- Carries the adjustable upper bearing of a clock's balance: an M2 screw with a hollow in its lower end, turned to set the end shake and then locked by an M2 nut from above.
- Plate: brass, 1 mm thick, with a reamed 3.2 mm hole on the balance axis.
- The screw must stay upright and central, as it decides where the balance runs.
- Below the plate: the balance's roller turns 2.9 mm under the underside. The screw itself passes down to the balance. With the screw out, the balance is put in and taken out sideways, and the tip of its staff then passes 0.4 mm under the underside.
- Above the plate: 10 mm across is free. The nut is 4 mm across flats and needs a flat seat.
- Load: the nut's clamping force and the balance's small knocks. It must not turn when the nut is tightened.
- Dry, indoors; 1,500 a year.

One millimetre of plate would hold only two and a half turns of M2 thread, too few to keep a bearing upright. The bush makes the thread 2.8 mm long, or seven turns.

A 3.22 mm spigot centres it in the 3.2 mm hole by a tight fit. Its end is staked underneath into a lip of 3.7 mm, 0.3 mm high, so the plate is gripped between lip and flange and the bush resists the nut's torque. The lip stays far above the roller, but clears the staff's tip by only 0.1 mm when the balance is put in, so it must not be higher.

Staking widens the edge by 15%. Free-cutting brass could crack at that, so the bush is turned from the more ductile C260, although it machines less easily.

The flange is 5 mm across and 1.5 mm high. It gives the nut a full flat seat and adds more than half of the thread's length. The M2 thread runs right through, so the screw enters from above.

The part in CadQuery (millimetres):

```python
"""Cup bush. Centred by a tight fit, staked in the plate, and tapped M2 right through. The plate's underside is at z = 15."""

import cadquery as cq

grip = 0.02
plate_t = 1
plate_gap = 15
plate_top = plate_gap + plate_t
cup_bush_d = 3.2
cup_bush_top = plate_top + 1.5


def stepped(start, *steps, lead=0.1):
    """The outside of a shaft from steps of (diameter, up to), with a lead-in at each end."""
    corners = []
    for d, end in steps:
        corners += [(d / 2, start), (d / 2, end)]
        start = end
    (r0, z0), (r1, z1) = corners[0], corners[-1]
    return [(r0 - lead, z0), (r0, z0 + lead), *corners[1:-1], (r1, z1 - lead), (r1 - lead, z1)]


def cup_bush_profile(staked=True):
    d, lip, high = cup_bush_d + grip, cup_bush_d + 0.5, 0.3
    start = [plate_gap - high, (lip, plate_gap)] if staked else [plate_gap - high * (lip**2 - 2**2) / (d**2 - 2**2)]
    return stepped(*start, (d, plate_top), (5, cup_bush_top))


staked = True

profile = cup_bush_profile(staked)

result = (
    cq.Workplane("XZ")
    .polyline([(0, profile[0][1]), *profile, (0, cup_bush_top)])
    .close()
    .revolve(360, (0, 0), (0, 1))
    .faces(">Z")
    .workplane(origin=(0, 0, cup_bush_top))
    .hole(2)
)
```
